A robot's aluminium tray is open underneath and closed by a flat cover. At each end wall something must carry the cover's edge and one of its screws. Datum: middle of the end wall's inner face, at the level of the cover's upper face; y runs inward, z up.

- Side walls: outer faces 204 mm apart. Each has a notch from y 0 to 6.7, open below, with its roof at z 2.3.
- Motors are passed in from below and come as near as y 7.2. Their tails swing up into place and leave only x −9 to +9 free.
- The cover's M4 screw enters from below at (0, 10). There is no access for a nut, and nothing may stand below z 0.
- Load: 100 N up or down at the screw.
- Permanent; it is never removed.
- 240 a year.

The motors leave a passage only 7.2 mm from the wall, so the ledge is a strip 6.5 mm wide that widens only in the middle, between the motor tails. There a lug 17 mm wide reaches 18.5 mm inward round the screw, with 2 mm fillets at its root.

It is laser cut from 2.28 mm 5052-H32, and welded to the tray at both ends and in stitches along the end wall. At 204 mm long its ends lie in both notches, whose roofs set its height while it is welded.

With 100 N at the screw, 10 mm from the wall, the moment is 1 N·m. Over the lug's 17 mm width that gives 68 MPa, below the typical 90 MPa yield of this alloy when a weld has softened it.

The 6 mm hole takes an M4 blind rivet nut, since no nut can be held from above. Its countersink, 7 mm across, lets the nut's head lie flush, so the cover sits flat.

The part in build123d (millimetres):

```python
"""End ledge. Its ends seat in the side walls' notches, which set its height for welding. The cover lies on z = 0."""

from build123d import *

WIDTH = 204
SHEET = 2.28  # 0.090 inch
END_LEDGE_W = 6.5
LUG_Y, LUG_R, LUG_ROOT = 10, 8.5, 2  # its lug between the motors' tails takes a screw
RIVET_HOLE = 6
RIVET_HEAD = 7


def end_ledge_outline():
    """y = 0 lies against the end wall."""
    with BuildSketch() as outline:
        Rectangle(WIDTH, END_LEDGE_W, align=(Align.CENTER, Align.MIN))
        Rectangle(2 * LUG_R, LUG_Y, align=(Align.CENTER, Align.MIN))
        with Locations((0, LUG_Y)):
            Circle(LUG_R)
        fillet(outline.vertices().sort_by_distance((0, END_LEDGE_W))[:2], LUG_ROOT)
        with Locations((0, LUG_Y)):
            Circle(RIVET_HOLE / 2, mode=Mode.SUBTRACT)
    return outline.sketch


with BuildPart() as ledge:
    extrude(end_ledge_outline(), amount=SHEET)
    with Locations(Location((0, LUG_Y, 0), (180, 0, 0))):
        CounterSinkHole(RIVET_HOLE / 2, RIVET_HEAD / 2, 2 * SHEET, 90)

result = ledge.part
```
